A flat transponder antenna of 75 kg hangs under each end of our container carrier, close above the road, from two pieces like the one wanted here.

Above it stands the edge of an upright plate, 15 mm thick and 520 mm long; its front end is the datum. Below it, 20 mm under that edge, lies the antenna's flat top. The antenna takes two M12 bolts from above on this side, in line with the middle of the plate's thickness, 580 and 900 mm behind the datum, in threads 25 mm deep. Its centre of mass is 590 mm behind the datum. A spanner must reach the bolts.

Count on shocks of five times the weight, road spray and salt. We use 320 a year.

Both bolts lie behind the plate that carries them, so the part is a short cantilever. Flat bar of S355, 80 x 20 mm, comes in the right section. It is sawn to 960 mm, drilled twice at 13.5 mm for the M12 bolts and welded on.

Half the antenna is 368 N. It acts 70 mm behind the end of the plate: with shocks, 5 x 368 x 70 = 129 N m. On a section modulus of 5,333 mm³ that is 24 MPa, so the bar stays stiff.

The width of 80 mm leaves more than 30 mm on each side of the plate for fillet welds. The bar starts 20 mm ahead of the plate and ends 40 mm behind the last bolt. The nearer bolt stands 60 mm clear of the plate, which is room for a spanner.

The part in CadQuery (millimetres):

```python
"""Antenna bar. The front is at -y, and the datum, the front end of the plate, at y = -6620; x = 0 is the middle of the plate's thickness, z = 0 the antenna's top."""

import cadquery as cq

HANGER_FOOT = (6620, 6100)
ANTENNA_BOLT_Y = (6040, 5720)
ANTENNA_BAR = (80, 20)
CLEAR = {3: 3.4, 4: 4.5, 5: 5.5, 6: 6.6, 8: 9, 10: 11, 12: 13.5, 14: 15, 16: 17.5, 20: 22, 24: 26}

ends = (-HANGER_FOOT[0] - 20, 40 - ANTENNA_BOLT_Y[1])
bar = (
    cq.Workplane("XY")
    .center(0, sum(ends) / 2)
    .rect(ANTENNA_BAR[0], ends[1] - ends[0])
    .extrude(ANTENNA_BAR[1])
)
holes = (
    cq.Workplane("XY")
    .pushPoints([(0, -y) for y in ANTENNA_BOLT_Y])
    .circle(CLEAR[12] / 2)
    .extrude(ANTENNA_BAR[1])
)

result = bar.cut(holes)
```
